A drawer must stop at full travel under a 200 N pull, yet come right out when someone reaches over its back and moves a catch by hand. One 4.2 mm screw fastens the catch to the rear face of the wooden drawer back, which reaches 17 mm above the screw and 158 mm below it; a fixed stop block, 40 mm wide and centred on the screw, passes over the drawer with its underside 24 mm above the screw. There is room up to 50 mm above the screw, 102 mm to either side and 31 mm behind the drawer back, but only 13 mm behind it from 14 mm above the screw upwards. The catch has to stay in its working position by itself for years; 6,000 are needed annually.

A bar on one screw does both jobs: upright it catches the block, and laid flat it passes under. I make it of beech, 25 x 10 mm, with the grain along its length, sawn and drilled.

The head reaches 35 mm above the screw, so it overlaps the block by 11 mm. Laid flat, it rises only 12.5 mm, well under the 24 mm available.

The tail is 100 mm long, for two reasons. Its weight pulls the tab upright, and a wave washer under the screw's head keeps it there. It also bears on the drawer back and spares the screw, which takes 200 x 129.5 / 100 = 259 N. With a 35 mm tail it would take 369 N.

The weakest section is at the 4.5 mm hole: 200 x 29.5 = 5,900 Nmm on 20.5 x 10 mm gives 17 MPa, low for beech. The long edges are eased by 1 mm for the fingers.

The part in CadQuery (millimetres):

```python
"""Turn tab."""

import cadquery as cq

EASE = 1  # radius on the tab's long edges
PAN_HOLE = 4.5
TAB_W, TAB_T, TAB_DOWN, TAB_UP = 25, 10, 100, 35

tab = (
    cq.Workplane("XY", origin=(0, TAB_T / 2, -TAB_DOWN))
    .rect(TAB_W, TAB_T)
    .extrude(TAB_DOWN + TAB_UP)
    .edges("|Z")
    .fillet(EASE)
)
screw_hole = cq.Workplane("XZ").circle(PAN_HOLE / 2).extrude(-TAB_T)

result = tab.cut(screw_hole)
```
